- The fixed abutment for a compression spring on top of a lift's boom. The spring carries part of a walking patient's weight.
- It stands on the steel boom's top face, which is 30 mm wide, and is welded to it.
- A 12 mm rod passes through it, in line with the boom, 67 mm above that face. A plastic seat guides the rod; its 17.6 mm spigot plugs into the post.
- The spring pushes along the rod on one side with up to 1465 N. With 150 kg on the lift's hook, a travel stop on that side brings the push to 2650 N. A rubber buffer on the rod lands on the other side.
- Indoors, coated with the boom.
- 40 a year.

At full load, spring and stop try to bend the post over: 2650 N × 67 mm = 178 N m at its foot. A 30 × 40 × 2 mm box section, its 40 mm side along the push, sees 178,000 / 2815 = 63 MPa there, its rounded corners allowed for. A flat bar of that width would have to be 24 mm thick to do the same.

The 30 mm side matches the boom's top. Two flat faces come with the section, one for the spring's seat and one for the buffer.

So the piece is a 90 mm length of S235 tube, sawn square, with one 18 mm hole drilled through both walls in a jig. That leaves 14 mm of steel above the hole, and the open top takes a standard tube plug.

The model, in build123d:

```python
"""Spring post."""

import math
from collections import defaultdict, namedtuple
from build123d import *

PITCH = {3: 0.5, 4: 0.7, 5: 0.8, 6: 1, 8: 1.25, 10: 1.5, 12: 1.75, 16: 2}
REAR_ARM = (30, 40, 2)
BOOM = (30, 60, 2.5)
CRANK_LEVER = 100
CRANK_SWING = 27
POST, POST_H, POST_HOLE = REAR_ARM, 90, 18
LOW = (Align.CENTER, Align.CENTER, Align.MIN)
Bore = namedtuple("Bore", "at along d depth fit sink", defaults=("", 0))  # fit: "blind", "pointed", "tap", "blind tap", "ream" or "blind ream"


def polar(r, angle):
    return r * math.cos(math.radians(angle)), r * math.sin(math.radians(angle))


def drill(bores):
    """Cuts holes in the part that is being built. A blind thread has three pitches of core hole under it."""
    kinds = defaultdict(list)
    for b in bores:
        kinds[b[2:]].append(Plane(b.at, z_dir=b.along))
    for (d, depth, fit, sink), mouths in kinds.items():
        with Locations(*mouths):
            Cylinder(d / 2, depth, align=LOW, mode=Mode.SUBTRACT)
            if fit == "blind tap":
                Cylinder((d - PITCH[d]) / 2, depth + 3 * PITCH[d], align=LOW, mode=Mode.SUBTRACT)
            if fit in ("blind ream", "pointed"):
                core, deep = (d, depth) if fit == "pointed" else (d - 0.2, depth + 0.5)
                Cylinder(core / 2, deep, align=LOW, mode=Mode.SUBTRACT)
                with Locations((0, 0, deep)):
                    Cone(core / 2, 0, 0.3 * core, align=LOW, mode=Mode.SUBTRACT)
            if sink:
                Cone(sink / 2, d / 2, (sink - d) / 2, align=LOW, mode=Mode.SUBTRACT)


REAR = (0, 1, 0)


def box_section(width, height, wall, plane, radius=None):
    with BuildSketch(plane) as sketch:
        RectangleRounded(width, height, radius or wall + 1)
        RectangleRounded(width - 2 * wall, height - 2 * wall, (radius or wall + 1) - wall, mode=Mode.SUBTRACT)
    return sketch.sketch


CRANK_HEAD = polar(CRANK_LEVER, 90 - CRANK_SWING / 2)
POST_HOLES = [Bore((0, -POST[1] / 2, CRANK_HEAD[1] - BOOM[1] / 2), REAR, POST_HOLE, POST[1])]

with BuildPart() as part:
    extrude(box_section(*POST, Plane.XY), POST_H)
    drill(POST_HOLES)

result = part.part
```
